- Takes a gearmotor's torque through a robot's side wall to the track wheel.
- Datum: outer face of the side plate; outward is positive.
- Reducer shaft: 14 mm, leaves the reducer's pilot at -40 and ends at -8; 5 x 18 key centred at -27. A 7 mm access hole faces the shaft there, opposite the key.
- Room: 28 mm bore round the inner end. Circlip lugs leave 22.9 mm free from -4.2 to -3.
- Two 6002 bearings (bore 15) and sleeves fill -3 to 35.
- Wheel hub: 15 mm bore, 35 to 56, 5 x 18 key centred at 45, held by a washer and an M6 end screw.
- Torque 10 N m, 20 at peak; belt pull 390 N at 35, and the outer bearing's middle is at 20.5.
- Splash water outside. 400 a year.

The inner end is a socket: 25 mm across, with a 14 mm bore 31 mm deep that slides over the reducer's shaft. Its keyway is slotted from the open end and runs out into a 6 mm cross hole, since a blind bore gives the tool no other way out. A set screw opposite the key stops play.

Next comes a 19 mm shoulder, 2 mm long. It passes between the circlip's lugs, where 25 mm would foul them, and stops the first bearing.

The journal is 15.01 mm, tight in the inner rings. It ends 0.3 mm short of the hub's face, so the end screw clamps hub, sleeves and bearings against the shoulder.

At peak, torsion is 20,000/663 = 30 MPa and bending 390 x 14.5/331 = 17 MPa, before the keyseat's notch. 303 stainless carries that and needs no coating on its fits.

The part in FreeCAD (millimetres):

```python
"""Drive shaft, along z: its inner end is z = 0, at -37 from the side plate's outer face, and +z points outward.

Names that end in _Y are places measured from the robot's middle, where that face is at 235.
"""

import FreeCAD as App
import Part
from FreeCAD import Vector

PITCH = {3: 0.5, 4: 0.7, 5: 0.8, 6: 1, 8: 1.25, 12: 1.75}
EDGE = 0.5  # lead-in chamfer
TRACK_Y = 270
WHEEL_W = 52
WHEEL_Y = TRACK_Y - WHEEL_W / 2
B6002 = (15, 20.4, 32, 9)
JOURNAL = 15.01
KEY, KEY_SEAT, KEY_DEEP, KEY_PROUD = 5, 4.97, 3, 2.3  # DIN 6885, seat P9
HUB_FLOOR = 47
MOTOR_SHAFT = 14
SEAT_Y = 232
SHAFT_Y = 198
DRIVE_SHAFT = [(25, 32), (19, 2), (JOURNAL, WHEEL_Y + HUB_FLOOR - SEAT_Y - 0.3)]
SOCKET_DEEP = 31
SOCKET_KEYWAY = 24
KEYWAY_RELIEF = 6
END_THREAD = 16
KEY_L, MOTOR_KEY_Y, WHEEL_KEY_Y = 18, 208, 280


def rod(d, z0, z1):
    return Part.makeCylinder(d / 2, z1 - z0, Vector(0, 0, z0))


def slab(x0, x1, y0, y1, z0, z1):
    return Part.makeBox(x1 - x0, y1 - y0, z1 - z0, Vector(x0, y0, z0))


def tapped(d, depth, z):
    """A blind thread down from z, with its core drilled three pitches on."""
    thread = rod(d, z - depth, z)
    core = rod(d - PITCH[d], z - depth - 3 * PITCH[d], z)
    return thread.fuse(core).removeSplitter()


def length(steps):
    return sum(l for _, l in steps)


def contour(steps):
    """Radius and height along a stepped outside, with a lead-in on every open corner."""
    points, z = [], 0
    for k, (d, l) in enumerate(steps):
        r = d / 2
        is_open = lambda i: not 0 <= i < len(steps) or steps[i][0] < d
        points += [(r - EDGE, z), (r, z + EDGE)] if is_open(k - 1) else [(r, z)]
        points += [(r, z + l - EDGE), (r - EDGE, z + l)] if is_open(k + 1) else [(r, z + l)]
        z += l
    return points


def turned(outside):
    points = contour(outside) + [(0, length(outside)), (0, 0)]
    wire = Part.makePolygon([Vector(r, 0, z) for r, z in points + points[:1]])
    return Part.Face(wire).revolve(Vector(0, 0, 0), Vector(0, 0, 1), 360)


def keyseat(d, l, z):
    """The cut for a round-ended parallel key on the +x side of a shaft."""
    x = d / 2 - KEY_DEEP
    r = KEY_SEAT / 2
    low, high = z - l / 2 + r, z + l / 2 - r
    p1, p2 = Vector(x, -r, low), Vector(x, r, low)
    p3, p4 = Vector(x, r, high), Vector(x, -r, high)
    wire = Part.Wire([
        Part.Arc(p1, Vector(x, 0, z - l / 2), p2).toShape(),
        Part.LineSegment(p2, p3).toShape(),
        Part.Arc(p3, Vector(x, 0, z + l / 2), p4).toShape(),
        Part.LineSegment(p4, p1).toShape(),
    ])
    return Part.Face(wire).extrude(Vector(KEY, 0, 0))


def mouth(d, z, way):
    """The lead-in of a bore that opens toward way."""
    return Part.makeCone(d / 2 + EDGE, d / 2, EDGE, Vector(0, 0, z), Vector(0, 0, -way))


shaft = turned(DRIVE_SHAFT)
shaft = shaft.cut(rod(MOTOR_SHAFT, 0, SOCKET_DEEP))
shaft = shaft.cut(mouth(MOTOR_SHAFT, 0, -1))
shaft = shaft.cut(slab(0, MOTOR_SHAFT / 2 + KEY_PROUD, -KEY / 2, KEY / 2, 0, SOCKET_KEYWAY))
# the slotting tool runs out here
shaft = shaft.cut(Part.makeCylinder(KEYWAY_RELIEF / 2, DRIVE_SHAFT[0][0], Vector(0, 0, SOCKET_KEYWAY), Vector(1, 0, 0)))
shaft = shaft.cut(Part.makeCylinder(5 / 2, DRIVE_SHAFT[0][0], Vector(0, 0, MOTOR_KEY_Y - SHAFT_Y), Vector(-1, 0, 0)))
shaft = shaft.cut(keyseat(B6002[0], KEY_L, WHEEL_KEY_Y - SHAFT_Y))
shaft = shaft.cut(tapped(6, END_THREAD, length(DRIVE_SHAFT)))

result = shaft.removeSplitter()
Part.show(result)
```
